A small servo tilts a drone's camera through a train of three gears, and the same gear is wanted on both the servo's shaft and the camera's trunnion. These shafts lie 17 mm apart, with an idler midway that will copy this gear's teeth; all turn at equal speed. Each shaft end is 3.0 mm round with a flat 1.0 mm from its axis, and starts at a shoulder. From that shoulder there are 2.0 mm to the ribs of the housing. The servo gives up to 16 mN m, the normal load is under 4 mN m always in one direction, and the travel is 90°. No lubrication is planned. With two in each drone, 200,000 are made a year.

Equal speeds and an 8.5 mm centre distance fix the pitch diameter at 8.5 mm. Module 0.5 with 17 teeth gives exactly that. The teeth are 20° involutes, thinned by 0.03 mm for running clearance; the one-way load hides the resulting lash.

At the servo's peak the tooth force is 16 / 4.25 = 3.8 N. Over a face of 1.6 mm that bends the tooth to about 16 MPa (3.8 / (1.6 x 0.5 x 0.3)), which acetal carries well, and it runs dry against itself at this slow speed. The 1.6 mm face also leaves 0.4 mm to the ribs.

The bore is D-shaped. Its flat carries the torque, and its round part is 0.04 mm under the shaft, a light press that only keeps the gear from rattling. A 0.3 mm chamfer on one face starts it on the shaft. The shape draws straight from an injection mould.

The part in FreeCAD (millimetres):

```python
"""Tilt gear."""

import math
import FreeCAD as App
import Part
from FreeCAD import Vector

MODULE = 0.5
TEETH = 17
GEAR_WIDTH = 1.6
GEAR_BORE = 3
GEAR_FLAT = 1.0


def polar(r, degrees):
    return Vector(r * math.cos(math.radians(degrees)), r * math.sin(math.radians(degrees)), 0)


def line(a, b):
    return Part.LineSegment(a, b).toShape()


def spline(points):
    curve = Part.BSplineCurve()
    curve.interpolate(points)
    return curve.toShape()


def gear_outline(backlash=0.03):
    """Involute teeth of 20 degrees, one of them on the x axis."""
    pitch_r = MODULE * TEETH / 2
    base_r, root_r, tip_r = pitch_r * math.cos(math.radians(20)), pitch_r - 1.25 * MODULE, pitch_r + MODULE
    involute = lambda r: math.sqrt(max((r / base_r) ** 2 - 1, 0)) - math.acos(min(base_r / r, 1))
    half = lambda r: math.degrees((math.pi * MODULE / 2 - backlash) / (2 * pitch_r) + involute(pitch_r) - involute(max(r, base_r)))
    radii, edges = [base_r, pitch_r, (pitch_r + tip_r) / 2, tip_r], []
    for k in range(TEETH):
        middle, step = 360 * k / TEETH, 360 / TEETH
        rise, fall = ([polar(r, middle + way * half(r)) for r in radii] for way in (-1, 1))
        edges += [line(polar(root_r, middle - half(root_r)), rise[0]), spline(rise), line(rise[-1], fall[-1]),
                  spline(fall[::-1]), line(fall[0], polar(root_r, middle + half(root_r))),
                  line(polar(root_r, middle + half(root_r)), polar(root_r, middle + step - half(root_r)))]
    return Part.Face(Part.Wire(edges))


def bore_outline(z):
    """A round bore with a flat on its +y side."""
    r = (GEAR_BORE - 0.04) / 2
    x = math.sqrt(r ** 2 - GEAR_FLAT ** 2)
    left, right = Vector(-x, GEAR_FLAT, z), Vector(x, GEAR_FLAT, z)
    arc = Part.Arc(left, Vector(0, -r, z), right).toShape()
    return Part.Face(Part.Wire([arc, line(right, left)]))


gear = gear_outline().extrude(Vector(0, 0, GEAR_WIDTH))
gear = gear.cut(bore_outline(-1).extrude(Vector(0, 0, 4)))
bore_edges = [e for e in gear.Edges
              if e.BoundBox.ZMax < 0.01 and all(v.Point.Length < GEAR_BORE for v in e.Vertexes)]
gear = gear.makeChamfer(0.3, bore_edges)

result = gear
Part.show(result)
```
